Four of these keep a turning disc down in its carrier, 120,000 a year. Take x outward from the disc's axis, y anticlockwise, and heights from the carrier's pivot face at x 74, y 20 mm. The disc's flange ends at radius 92, its top at 28.8 mm. A carrier wall stands at x 86.6 to 88.8, its lower edge at 6.9. The flange pushes up with 100 N and should lift no more than about 0.5 mm. The part turns on a 6 mm shoulder, pressed to the pivot face by a 125 N spring, and swings out 30 degrees to free the disc. Stops wait at x 84.7 when shut, and 9 to 16 mm from the pivot when open. A springy carrier finger, its inner face 15.3 mm from the pivot, should click at both ends. A finger peg with a 3 mm tail fits underneath. It is wet, and washed at 70 °C.

The lift should go straight back into the carrier, not through the pivot. So the strip forms a C: a tab over the flange, and a step under the wall. With 0.4 mm at the tab and 0.1 at the step, the disc can rise 0.5 mm.

I stamp and bend it from 1.2 mm quarter-hard 304, 15 mm wide. At the upright, 100 N x 4.7 mm / 3.6 mm³ is 130 MPa, against a yield of 515.

From the step a short riser leads down to a flat foot with a 6.2 mm pivot hole. The foot's heel meets the open stop and the riser the shut one. A rounded nose reaches 16 mm from the pivot, so it bends the finger 0.7 mm in passing. The sides of the tab's underside are coined 0.3 mm back, so they can't scrape the flange.

The model, in CadQuery:

```python
"""Latch.

It is drawn with x and y from the disc's axis, and heights 19.2 mm more than from the pivot face.
Then it is moved: the finished part's origin is the pivot hole's centre on the foot's underside, 1.2 mm below that face.
"""

import math

import cadquery as cq

BLEND = 0.7
LATCH_W, LATCH_T, LATCH_BEND = 15, 1.2, 1.2
FOOT_Z, RISER_X, STEP_TOP, BACK_X, TAB_X, TAB_TOP, TAB_CORNER = 18, 86, 26, 94.5, 89.2, 49.6, 2.5
LEAD_L, LEAD_H = 1.5, 0.3  # coined under the tab's sides, so that they can't scrape the flange
FOOT_TOP, FOOT_END = FOOT_Z + LATCH_T, RISER_X - LATCH_T - LATCH_BEND
DIMPLE_X, DIMPLE_W, DIMPLE_H = 90, 3, 0.2  # it fades out into the bend, so that the die can leave
PIVOT = cq.Vector(74, 20)
PIVOT_HOLE = 6.2
HEEL_L = 16
HEEL_W = 7
NOSE_L, NOSE_R, NOSE_ANGLE = 16, 1, math.radians(60)  # the foot's nose clicks past a finger of the carrier, shut and open
HEEL = [(PIVOT.x + x, PIVOT.y + y, 0.6) for x, y in ((-HEEL_W, 0), (-HEEL_L, 0), (4 - HEEL_L, HEEL_W))]  # tapered, to keep out of the way of the cut food that falls through the carrier
NOSE = PIVOT + cq.Vector(math.cos(NOSE_ANGLE), math.sin(NOSE_ANGLE)) * (NOSE_L + NOSE_R)
FOOT = [(71, -LATCH_W / 2, 2), *HEEL, (69, PIVOT.y + HEEL_W, 2), (NOSE.x, NOSE.y, NOSE_R), (NOSE.x, PIVOT.y, 2), (FOOT_END - 2.4, LATCH_W / 2, 2)]
PEG_AT = cq.Vector(78, 1)
PEG_HOLE = 3.1
LATCH_ORIGIN = PIVOT + cq.Vector(0, 0, FOOT_Z)


def rounded_plate(workplane, corners, thickness):
    """A plate through corners (x, y) or (x, y, radius)."""
    plate = workplane.polyline([corner[:2] for corner in corners]).close().extrude(thickness)
    for x, y, *radius in corners:
        if radius:
            middle = workplane.plane.toWorldCoords((x, y, thickness / 2))
            plate = plate.edges(cq.selectors.NearestToPointSelector(middle.toTuple())).fillet(*radius)
    return plate


def dimple():
    return (
        cq.Workplane("XY", origin=(DIMPLE_X, 0, TAB_TOP - DIMPLE_H))
        .box(BACK_X - DIMPLE_X, DIMPLE_W, DIMPLE_H, centered=(False, True, False))
        .edges("|Z")
        .fillet(BLEND)
    )


def lead_ins():
    """The tab bears flat on the flange; these wedges come off the sides of its underside."""
    side, under = LATCH_W / 2, TAB_TOP - LATCH_T
    return (
        cq.Workplane("YZ", origin=(TAB_X, 0, 0))
        .polyline([(side, under), (side, under + LEAD_H), (side - LEAD_L, under)])
        .close()
        .extrude(BACK_X - LATCH_T - LATCH_BEND - TAB_X)
        .mirror("XZ", union=True)
    )


INNER, OUTER = LATCH_BEND, LATCH_BEND + LATCH_T
PROFILE = [
    (FOOT_END - 2, FOOT_Z),
    (RISER_X, FOOT_Z, OUTER),
    (RISER_X, STEP_TOP - LATCH_T, INNER),
    (BACK_X, STEP_TOP - LATCH_T, OUTER),
    (BACK_X, TAB_TOP, OUTER),
    (TAB_X, TAB_TOP),
    (TAB_X, TAB_TOP - LATCH_T),
    (BACK_X - LATCH_T, TAB_TOP - LATCH_T, INNER),
    (BACK_X - LATCH_T, STEP_TOP, INNER),
    (RISER_X - LATCH_T, STEP_TOP, OUTER),
    (RISER_X - LATCH_T, FOOT_TOP, INNER),
    (FOOT_END - 2, FOOT_TOP),
]
strip = (
    rounded_plate(cq.Workplane("XZ", origin=(0, LATCH_W / 2, 0)), PROFILE, LATCH_W)
    .edges("|Z")
    .edges(">Z")
    .fillet(TAB_CORNER)
    .cut(dimple())
    .cut(lead_ins())
)

foot = rounded_plate(
    cq.Workplane("XY", origin=(0, 0, FOOT_Z)),
    [(FOOT_END, LATCH_W / 2), *FOOT[::-1], (FOOT_END, -LATCH_W / 2)],
    LATCH_T,
)
for centre, d in ((PIVOT, PIVOT_HOLE), (PEG_AT, PEG_HOLE)):
    foot = foot.cut(cq.Workplane("XY", origin=(centre.x, centre.y, FOOT_Z)).circle(d / 2).extrude(LATCH_T))

latch = strip.union(foot).translate(LATCH_ORIGIN * -1)

result = latch
```
